- The upright pivot over the wearer's shoulder on a powered exoskeleton: it joins a link's eye to a fork that turns 110 degrees round it.
- Datum: the eye's upper face, heights upward in mm.
- Eye: 12 thick, bore 12.27, aluminium. The pin must not turn or creep in it.
- Upper needle bearing in the fork: for a 14 shaft, from 7 up; closed on top, with its inside end at 16.3.
- Lower needle bearing: for a 12 shaft, from -13.5 to -23.5; open below.
- The needles run on the pin itself.
- It goes in from above, through the upper bearing's empty seat, which narrows to 17.5 at its foot.
- Load: 28 N m at peak, tipping the fork on the pin.
- Greased, indoors; 300 a year.

The needles have no inner rings, so the pin is their race. That asks for bearing steel, hardened and ground. 100Cr6 is turned first, then hardened, and ground on the seat and both races.

The diameters step down from the top: 14, then 12.30, then 12. So the pin drops in from above and stops with its shoulder on the eye. The seat is 0.03 over the bore and holds by its press fit; a short taper below it leads it in.

The needles' centres are about 30 mm apart, so 28 N m puts 0.93 kN on each bearing. At the shoulder, 11.7 mm from the upper needles, that bends the pin to about 63 MPa.

With so little stress a 6 mm bore can go right through, which saves about 9 g. The pin is 39.5 long. It ends 0.8 short of the closed cup and 0.5 beyond the lower one.

The part in build123d (millimetres):

```python
"""Fork pin. Pressed into the link's eye up to its shoulder; its ends are the needles' races."""

from build123d import *

PIN_D = 12
PIN_SEAT = 12.27
PIN_GRIP = 0.03
PIN_BORE = 6
THRUST_T = 1
LINK_END_T = 13
FORK_GAP = 0.5
FORK_CUP = (14, 20, 12)


def outline(corners):
    """A polygon; the third number of a corner is its radius."""
    with BuildSketch() as sketch:
        area = sum(a[0] * b[1] - b[0] * a[1] for a, b in zip(corners, [*corners[1:], corners[0]]))
        Polygon(*[c[:2] for c in corners[::1 if area > 0 else -1]], align=None)
        for x, y, r in (c for c in corners if len(c) == 3 and c[2]):
            fillet(sketch.vertices().sort_by_distance((x, y, 0))[0], r)
    return sketch.sketch


def chamfered(profile):
    """(radius, z) points from (diameter, z) corners; the third number of a corner is its chamfer."""
    corners, points = [Vector(c[0] / 2, c[1]) for c in profile], []
    for k, (corner, given) in enumerate(zip(corners, profile)):
        neighbours = (corners[k - 1], corners[(k + 1) % len(corners)])
        points += [corner + (n - corner).normalized() * given[2] for n in neighbours] if len(given) == 3 else [corner]
    return [(p.X, p.Y) for p in points]


def turned(profile, mode=Mode.ADD):
    revolve(Plane.XZ * outline(chamfered(profile)), Axis.Z, mode=mode)


PIN_FIT = PIN_SEAT + PIN_GRIP
FORK_PIN_Z, FORK_GRIP = (-24, 15.5), LINK_END_T + 2 * (FORK_GAP - THRUST_T)
FORK_PIN = [(PIN_BORE, FORK_PIN_Z[0]), (PIN_D, FORK_PIN_Z[0], 0.8), (PIN_D, -FORK_GRIP), (PIN_FIT, 0.6 - FORK_GRIP), (PIN_FIT, 0), (FORK_CUP[0], 0),
            (FORK_CUP[0], FORK_PIN_Z[1], 0.8), (PIN_BORE, FORK_PIN_Z[1])]

with BuildPart() as pin:
    turned(FORK_PIN)

result = pin.part
```
